A spring-driven 6 kV switch has a glass-fibre shaft. A hub must join it to its crank and serve as bearing. Distances are from the cubicle's front face.

- Shaft: 32 mm with two flats 26 apart, starting 30 in front. It takes up to 51 N m, and at each stop a jolt of up to 5000 x 0.092 = 460 N m, estimated. An 8 mm cross hole, 18.5 behind, is meant for a spring pin 50 long.
- Crank disc: 6 thick, bore 42.15, rear face 22 in front.
- Hand lever: 6 thick, bore 44.3, turning freely between 0.5 and 6.5 in front.
- Cubicle's front sheet: 2 thick, hole 48. The lever is wider, and stops against it.
- Bearing plate: from 2 to 14 behind, bore 44.3.
- The spring draws lever and disc together with up to 1400 N, along a line 60 in front. None of this may reach the fibre shaft.
- Live parts start 182 behind; keep 120 clear.
- End float below 1.5 mm.
- 240 a year.

The spring pulls on lever and disc, and both sit on this hub, so its force closes through steel. It bends the hub with at most 1400 x 55.5 = 78 N m, some 13 MPa in a 44 mm journal. At a stop, 5000 N on the disc, 33 mm ahead of the bearing plate's middle, bend it with 165 N m, some 27 MPa.

With one collar alone, more than torque would reach the fibre shaft. The lever, with 0.3 mm of play over its 6, would tilt against the front sheet before the hub held it, and this would leave most of the spring's 78 N m to tilt the hub. With 0.3 mm of play in a plate of 12, the hub can lean 0.3 / 12, or 1.4 degrees, before the plate holds it. Until then the shaft would take that moment as bending. A running fit, 44 H7/f7, would only lessen this: its play of up to 0.075 mm leaves 0.36 degrees, through which the shaft would still bend.

So the lever is held on the hub alone, between the collar and a second one behind it, 55 mm wide and 3 thick. With 0.2 mm of play between the collars it can tilt by only 0.2 / 55, or 0.2 degrees, and its tilt closes in the hub too. The second collar is a ring. It is slid on once the lever is in place, set with a feeler of 0.2, welded to the journal all round in a bevel at its rear edge, and ground flush.

This asks something of two neighbours. The lever's designer is asked to move its plate 1 mm forward, to between 1.5 and 7.5 in front, where it stands clear of the sheet. The bend at the foot of its arm then lies 7 mm further out, so that the arm stays where it is, 2 mm clear of the crank disc's rim. The front sheet's designer is asked for a hole of 60 instead of 48, through which the second collar passes.

At a stop the hub can still lean by those 1.4 degrees; what this does to the shaft is to be tested along with its flats.

Glass fibre dislikes high edge pressure, so the shaft lies 74 mm deep in the bore. Two flats 18.6 wide then see up to 6 x 460,000 / (18.6² x 74) = 108 MPa at a stop, to be tested. In the 6 mm disc alone it would be 1330.

The hub is turned from bar, and its bore is broached to the two flats. In front, a 42 mm spigot takes the disc and stands 2 mm proud of it for the weld. A 55 mm collar squares the disc on one side and keeps the lever in place on the other.

The cross pin's ends stand 3 mm out of the journal, just behind the bearing plate. The second collar stops 0.5 mm short of the plate in front, and the pin 0.5 behind, so together they hold the end float to 1 mm. The rear end stays 138 mm from live parts.

CAD program (OpenSCAD, mm):

```openscad
// Crank hub. Welded into the crank disc, it runs in the bearing plate and carries the lever.
// The lever turns between two collars, so that its tilt closes in the hub and the spring doesn't bend the shaft.
// The rear collar is a ring, welded on once the lever is in place; it is drawn here as welded.
// The shaft lies 74 deep in its broached bore, and is pinned across. Its flats see up to 12 MPa from the spring, and 108 at a stop.
// Rear collar and pin locate the hub on either side of the plate.

$fn = 96;

SHAFT_D = 32;
FLAT_DEPTH = 3;
// the steel hub of the crank disc: its journal, the disc's seat, the collar between them; y of its end
HUB_D = 44;
HUB_SPIGOT = 42;
HUB_COLLAR = 55;
HUB_END = 44;
SPRING_PIN_D = 8;
SPRING_PIN_Y = 18.5;
BLADE_PLAY = 0.1;
DISC_Y = -28;
DISC_T = 6;
HUB_Y = [DISC_Y - 2, DISC_Y + DISC_T];  // a disc's seat
REAR_COLLAR_Y = [-1.5, 1.5];  // the ring behind the lever
LEVER_PLAY = 0.2;
COLLAR_Y = REAR_COLLAR_Y[0] - DISC_T - LEVER_PLAY;  // where the front collar ends; the lever is as thick as the disc
CHAMFER = 1;
eps = 0.01;


module double_d(d, flats) {
    intersection() {
        circle(d = d);
        square([2 * d, flats], center = true);
    }
}

// A shaft's section where two flats carry its torque.
module keyed(d) {
    double_d(d, d - 2 * FLAT_DEPTH);
}

module cross_hole() {
    translate([0, SPRING_PIN_Y, 0])
        cylinder(d = SPRING_PIN_D, h = HUB_D + 2 * eps, center = true);
}

// Spigot, collars and journal, with both end rims chamfered.
module body() {
    rotate([-90, 0, 0])
        rotate_extrude()
            polygon([
                [0, HUB_Y[0]],
                [HUB_SPIGOT / 2 - CHAMFER, HUB_Y[0]],
                [HUB_SPIGOT / 2, HUB_Y[0] + CHAMFER],
                [HUB_SPIGOT / 2, HUB_Y[1]],
                [HUB_COLLAR / 2, HUB_Y[1]],
                [HUB_COLLAR / 2, COLLAR_Y],
                [HUB_D / 2, COLLAR_Y],
                [HUB_D / 2, REAR_COLLAR_Y[0]],
                [HUB_COLLAR / 2, REAR_COLLAR_Y[0]],
                [HUB_COLLAR / 2, REAR_COLLAR_Y[1]],
                [HUB_D / 2, REAR_COLLAR_Y[1]],
                [HUB_D / 2, HUB_END - CHAMFER],
                [HUB_D / 2 - CHAMFER, HUB_END],
                [0, HUB_END]
            ]);
}

module hub() {
    difference() {
        body();
        translate([0, HUB_Y[0] - eps, 0])
            rotate([-90, 0, 0])
                linear_extrude(HUB_END - HUB_Y[0] + 2 * eps)
                    keyed(SHAFT_D + BLADE_PLAY);
        cross_hole();
    }
}

hub();
```
